This part carries a television on its foot and should look like one smooth piece. Datum: swivel axis on the top of the foot's steel plate; X to the side, Y to the rear, Z up, in mm.

- Foot: M4 studs at (±38, ±35.5), standing 12 high. The plate has an 88 × 56 opening in the middle for tools.
- A shell will hide the joint. Under it there is 11 of height, out to X ±68 and Y ±48, and 14 over the studs.
- On top sits a steel swivel plate, 86 × 50 × 4 with round ends, underside at Z 150.5, with M4 threads at (±22, ±17.5). Its screws go in from below.
- A 23 mm spring stack and its nut hang 19 below the swivel plate on the axis.
- Loads: about 120 N down and 31 N m of bending at the foot; 25 N m at the top.
- Living rooms; 100,000 a year, at low cost.

Low cost and a smooth look lead to one ABS moulding, hollow from below, with 3 mm walls. One long core forms the inside and leaves the way free for a screwdriver. For that core the sides have 2° of draft, so the oval grows from about 93 × 57 mm at the top to 104 × 68 mm at the foot.

Bending in the walls is low: 31,000 N mm / 16,250 mm³ = 1.9 MPa at the foot, and about the same at the top.

The swivel plate lies in a 4 mm deep pocket with 0.3 mm of play, on a 3.2 mm deck. Four ribs, 20 mm deep, run under the deck, one on each side of each pair of screws. A 26 mm hole clears the spring stack.

At the foot a 4 mm flange stands out 13 mm, with 10 mm high gussets that stay under the shell. Each stud on the pulled side takes about 31 / 0.0825 / 2 = 190 N. The flange round the studs is the weak spot, so it has to be load tested.

The model, in FreeCAD:

```python
"""Column."""

import math

import FreeCAD as App
import Part
from FreeCAD import Vector

CENTRE_Z = 323.5  # the screen's middle above the table
WALL = 3
CLEAR_4 = 4.5
AXIS_Y = -120
PLATE_T = 4
YOKE_H = 40
FRICTION_T = 1
DISC_D = 23
SWIVEL_L, SWIVEL_W = 86, 50
SWIVEL_SCREWS = [(x, y) for x in (-22, 22) for y in (-17.5, 17.5)]
FOOT_H = 5
BASE_T = 3
COLUMN_L, COLUMN_W, COLUMN_DRAFT, COLUMN_DECK, COLUMN_FOOT, COLUMN_FLANGE = 104, 68, 2, 3.2, 4, 13
DECK_RIBS = (-28.5, -15.5, 15.5, 28.5)
COLUMN_STUDS = [(x, y) for x in (-38, 38) for y in (-35.5, 35.5)]
BASE_Z = FOOT_H + BASE_T
YOKE_Z = CENTRE_Z + AXIS_Y - YOKE_H
COLUMN_H = YOKE_Z - FRICTION_T - PLATE_T - BASE_Z

ORIGIN = Vector(0, 0, 0)
X_AXIS = Vector(1, 0, 0)
Z_AXIS = Vector(0, 0, 1)


def inset(height, taper):
    """How far a drafted side leans in over height."""
    return height * math.tan(math.radians(taper))


def oval(grow, height):
    """The column's shape, grown by so much, from the table side up to height."""
    c = (COLUMN_L - COLUMN_W) / 2
    r = COLUMN_W / 2 + grow
    top = r - inset(height, COLUMN_DRAFT)
    section = Part.makePolygon([
        Vector(-c, -r, 0),
        Vector(-c, r, 0),
        Vector(-c, top, height),
        Vector(-c, -top, height),
        Vector(-c, -r, 0),
    ])
    middle = Part.Face(section).extrude(Vector(2 * c, 0, 0))
    end = Part.makeCone(r, top, height, ORIGIN, Z_AXIS, 180)
    right = end.rotated(ORIGIN, Z_AXIS, -90).translated(Vector(c, 0, 0))
    left = end.rotated(ORIGIN, Z_AXIS, 90).translated(Vector(-c, 0, 0))
    return middle.multiFuse([right, left]).removeSplitter()


def drafted_block(length, width, height, taper):
    """A block centred on the origin that narrows from z = 0 up to height."""
    x, y = length / 2, width / 2
    s = inset(height, taper)
    wedge = Part.makeWedge(-x, 0, -y, -y + s, -x + s, x, height, y, y - s, x - s)
    return wedge.rotated(ORIGIN, X_AXIS, 90)


def straight_slot(length, width, height, z):
    """A slot with upright sides, from z up by height."""
    c, r = (length - width) / 2, width / 2
    outline = Part.Wire([
        Part.LineSegment(Vector(-c, -r, z), Vector(c, -r, z)).toShape(),
        Part.Arc(Vector(c, -r, z), Vector(c + r, 0, z), Vector(c, r, z)).toShape(),
        Part.LineSegment(Vector(c, r, z), Vector(-c, r, z)).toShape(),
        Part.Arc(Vector(-c, r, z), Vector(-c - r, 0, z), Vector(-c, -r, z)).toShape(),
    ])
    return Part.Face(outline).extrude(Vector(0, 0, height))


def deck_hole(x, y, radius):
    """A drafted hole through the deck that narrows downward."""
    return Part.makeCone(
        radius, radius - inset(COLUMN_DECK, 1), COLUMN_DECK, Vector(x, y, COLUMN_H), Vector(0, 0, -1)
    )


def make_column():
    deck = COLUMN_H - COLUMN_DECK
    rib = drafted_block(1.8, COLUMN_W, 20, 0.6).rotated(ORIGIN, X_AXIS, 180)
    ribs = [rib.translated(Vector(x, 0, deck)) for x in DECK_RIBS]
    room = oval(-WALL, deck).cut(ribs)

    gusset = drafted_block(2, COLUMN_W + 18, 10, 1)
    gussets = [gusset.translated(Vector(x, 0, 0)) for x in (-26, 0, 26)]
    swivel_seat = straight_slot(SWIVEL_L + 0.6, SWIVEL_W + 0.6, PLATE_T, COLUMN_H)
    stud_holes = [Part.makeCylinder(CLEAR_4 / 2, COLUMN_FOOT, Vector(x, y, 0)) for x, y in COLUMN_STUDS]
    deck_holes = [deck_hole(x, y, (CLEAR_4 + 0.1) / 2) for x, y in SWIVEL_SCREWS]
    deck_holes.append(deck_hole(0, 0, (DISC_D + 3) / 2))

    return (
        oval(0, COLUMN_H + PLATE_T)
        .multiFuse([oval(COLUMN_FLANGE, COLUMN_FOOT)] + gussets)
        .cut(room)
        .cut(swivel_seat)
        .cut(stud_holes)
        .cut(deck_holes)
        .removeSplitter()
    )


result = make_column()
Part.show(result)
```
